Pilots need a light cover over the electronics of their racing quadcopter, removable without tools. Datum: rotors' centre at ground level, nose −y, mm.

- It sits on three posts of 6 mm diameter at (0, −110) and (±40.5, −7). Their shoulders are at z 52.7, and spring clips pass through them just above the sheet, with wire centres at z 54.2.
- It clears a 36 mm square flight controller at the centre, up to z 68.5, and an antenna hood 16 wide and 55 high that runs aft from y 56 to 89, with the antenna at y 82.
- The camera lens, 14 in diameter, swings up 35° at the nose; its upper edge then reaches z 46 at y −130.
- Propellers sweep 76 mm round (±99, ±99) at z 69.5, and lean forward by up to 15°.
- Lights under the nose must show through.
- Air at 100 km/h lifts it with about 9 N. It must survive crashes.
- 2,000 a year.

Light, tough and partly transparent points to polycarbonate sheet. At 2,000 a year one raised vacuum-forming tool is enough, where a moulding this large would need a costly mould. It is painted inside, with the windscreen masked so that the lights show.

The sheet is 0.8 mm. Flat panels that thin would flutter, so the shape is built from facets whose folds stiffen it, with ribs across the low tail. All sides have at least 5° of draft, so it lifts off the tool.

Over the flight controller the cockpit rises to about z 80. The deck round the posts is flat at z 53.5, so its underside meets their shoulders. The holes are 6.6 mm, which leaves 0.3 mm all round for the spread of forming and trimming.

One trim line, routed from above, frees the edge. At the nose it steps back from y −126 to −123.3 in the middle, to clear the raised lens. Across the middle of the tail it ends at y 71.5, ahead of the antenna and 0.8 mm ahead of the inner face of the tail's rear wall, which starts at y 72.3. A cut at y 72.5 would run inside that wall's thickness: it would leave a lip up to 0.2 mm thick that hangs to z 54.5, 0.5 mm below the top of the antenna hood, and a cut slightly further aft would leave more.

CAD program (build123d, mm):

```python
"""Canopy."""

import math
from functools import cache
from build123d import *

SKIN, FORM_DRAFT, TABLE_Z = 0.8, 5, 32
DECK_Z = 53.5
CANOPY = {
    "nose": [(21, -122.8, 48.2), (0, -123.3, 48.8), (8, -115, DECK_Z), (19, -109, 51.5), (15, -89, DECK_Z), (19, -127.4, 40), (27, -124.8, 44), (27.5, -98, 43.5)],
    "wings": [(17, -90, DECK_Z), (30, -70, DECK_Z), (45.5, -11, DECK_Z), (45, -1, DECK_Z), (28, 14, DECK_Z), (28, -97, 49.7), (40, -74, 49.3),
              (34, 19, 51.5), (58, 20.5, 46.5), (34.5, -99, 43.5), (45, -75, 42), (52.5, -39, 35.5), (58.5, -13, 39), (61.5, 24, 41), (30, 25, 44)],
    "flares": [(18, -89, 53), (27, -55, 64), (37.5, -46, 52), (30, -40, 60)],
    "strakes": [(33, -60, 53.2), (36, -43, 53), (46, -34.5, 48), (38, -66, 49.5)],
    "cockpit": [(0, -101, 54), (16.7, -89, 53), (0, -71, 69), (28, -54, 64.8), (21.6, -17, 76.4), (11, -28, 78.8), (13, 0, 79.6), (15.2, 23, 77.5),
                (36, -32, 53), (27.2, 9, 53), (7, 46, 70), (11, 44, 55)],
    "spine": [(0, -57, 73.2), (0.8, -27, 80.8), (0.8, 10, 81.3), (4.5, -28, 78), (5.5, 10, 78)],
    # The fin's trailing edge leans forward for draft
    "fin": [(1, 3, 79.5), (1, 45.5, 95.2), (1, 58, 95.5), (2.6, 47, 93.8), (2.6, 58, 94.2), (4.5, 7, 78.5), (5.5, 28, 77), (5.5, 48, 70)],
    "fin root": [(4, 26.5, 81), (5, 53, 72.5), (9.5, 24, 76), (9.5, 43, 70), (7.5, 55, 60)],
    "tail shelf": [(28, 12, 53), (30.5, 64, 51), (20, 73, 52), (36, 20, 46), (35.5, 67, 45.5), (23, 77, 46)],
    "tail": [(10, 30, 61), (13, 73, 58), (20.5, 69, 53), (23.5, 28, 54)],
}
TAIL_RIBS = [[(32.5, 20, 52.3), (30.3, 63, 52.6)], [(24.5, 24, 56), (20.5, 67, 55)], [(24.5, 30, 55), (31, 27, 52.6)], [(23, 46, 54.4), (30.5, 42, 52.6)], [(22, 57, 54), (30, 56, 52.6)]]
RIB_END = [(dx * r, dy * r, drop) for r, drop in ((0.6, 0.2), (2.3, 2)) for dx, dy in ((1, 0), (-1, 0), (0, 1), (0, -1))]
TRIM = [(0, -123.3), (2.5, -123.3), (4.8, -124.3), (6, -126), (9.5, -126), (10, -125), (12.2, -125), (12.7, -126), (16, -126), (18, -124.7), (25.4, -123.6), (25.8, -98),
        (33.2, -97), (43.6, -74.6), (51, -39), (56.9, -13), (59.5, 20.5), (57, 22.4), (33.4, 22.4), (32.6, 64.5), (20, 72), (10, 71.5), (0, 71.5)]  # the last two keep the cut ahead of the tail's rear wall
POSTS = [(0, -110), (40.5, -7), (-40.5, -7)]
POST_D = 6
POST_HOLE = POST_D + 0.6


def tan(degrees):
    return math.tan(math.radians(degrees))


def both_sides(half):
    """A closed outline from its left half."""
    return half + [(-x, y) for x, y in reversed(half) if x]


def faceted(corners, inset):
    """A convex block through corners that runs down to the forming table with draft; inset moves every facet inward."""
    feet = [(x + sx * d, y + sy * d, TABLE_Z - 5) for x, y, z in corners for d in [(z - TABLE_Z + 5) * tan(FORM_DRAFT)] for sx in (1, -1) for sy in (1, -1)]
    with BuildPart() as hull:
        ConvexPolyhedron(corners + feet)
    block = hull.part.solid()
    for facet in block.faces() if inset else []:
        if facet.normal_at().Z > 0:
            block = block.split(Plane(facet).offset(-inset), Keep.BOTTOM)
    return block


@cache
def canopy_body(inset=0):
    blocks = [faceted(corners + [(-x, y, z) for x, y, z in corners if x], inset) for corners in CANOPY.values()]
    ribs = [faceted([(x + dx, y + dy, z - drop) for x, y, z in ends for dx, dy, drop in RIB_END], inset) for ends in TAIL_RIBS]
    with BuildPart() as body:
        add(blocks + ribs + [rib.mirror(Plane.YZ) for rib in ribs])
    return body.part


def trim_line():
    with BuildSketch() as plan:
        Polygon(*both_sides(TRIM[1:-1]), align=None)
    return plan.sketch


with BuildPart() as canopy:
    add(canopy_body())
    add(canopy_body(SKIN), mode=Mode.SUBTRACT)
    extrude(trim_line(), 100, dir=(0, 0, 1), mode=Mode.INTERSECT)
    with Locations(*[(x, y, DECK_Z) for x, y in POSTS]):
        Cylinder(POST_HOLE / 2, 6, mode=Mode.SUBTRACT)

result = canopy.part
```
